- Supports the motor end of a small worm in a prosthetic hand, and takes its thrust when the hand grips.
- Datum: the worm's axis, with z = 0 at the mesh and z rising toward the motor.
- Worm: hardened steel; end face at z = 2.6, solid only out to 5.0 mm diameter. Its 3.46 mm journal runs on to z = 6.3.
- Aluminium housing: an 8 mm chamber up to z = 4.4, then a 5.00 mm bore with a 0.3 mm chamfer. The gearhead's face is at z = 6.5.
- The gear's rim passes close by: 3.0 mm from the worm's axis at z = 2.6, and 3.4 mm at z = 3.6.
- Thrust: 785 N standing still, toward the motor; up to 190 N while turning.
- Total end float of the worm: 0.03 mm.
- 120 a year, greased.

A plain bearing is all the space allows, and phosphor bronze runs well against the hardened journal. The bush is turned, with bore and seat in one chucking so that they share an axis.

The bore is turned to 3.5 mm, 0.04 mm over the journal. Pressing the seat in, with its 0.03 mm of interference, closes the bore by about 0.015 mm. That leaves about 0.025 mm of play, still enough for a greased journal of this size. The thrust face is 4.8 mm across, just inside the worm's solid end. Its ring of 8.5 mm² carries 785 N at about 93 MPa, and does so only at rest.

That narrow nose runs from z = 2.615, half the float from the worm, to z = 3.6. There the gear's rim has curved away far enough for a 6.4 mm flange, which rests on the end of the chamber. The thrust goes through this flange into the housing, and the press fit only has to locate the bush.

The seat is 5.03 mm across and 2 mm long, chamfered to start straight. It ends at z = 6.4, clear of the gearhead.

The model, in OpenSCAD:

```openscad
// Thrust bush.

$fn = 96;

worm_high = 2.6;
worm_float = 0.03;
neck_journal_d = 3.5;
chamber_top = 4.4;
thrust_seat_d = 5;
thrust_face_d = 4.8;
thrust_flange_d = 6.4;
thrust_flange = 0.8;
thrust_length = 2;
press = 0.03;
lead_in = 0.3;

// Revolves a profile of [diameter, height] about the z axis.
module spun(profile) {
    rotate_extrude()
        polygon([for (p = profile) [p[0] / 2, p[1]]]);
}

module thrust_bush() {
    seat = thrust_seat_d + press;
    face = worm_high + worm_float / 2;
    flange = chamber_top - thrust_flange;
    top = chamber_top + thrust_length;

    spun([
        [neck_journal_d, face],
        [thrust_face_d, face],
        [thrust_face_d, flange],
        [thrust_flange_d, flange],
        [thrust_flange_d, chamber_top],
        [seat, chamber_top],
        [seat, top - lead_in],
        [seat - 2 * lead_in, top],
        [neck_journal_d, top]
    ]);
}

thrust_bush();
```
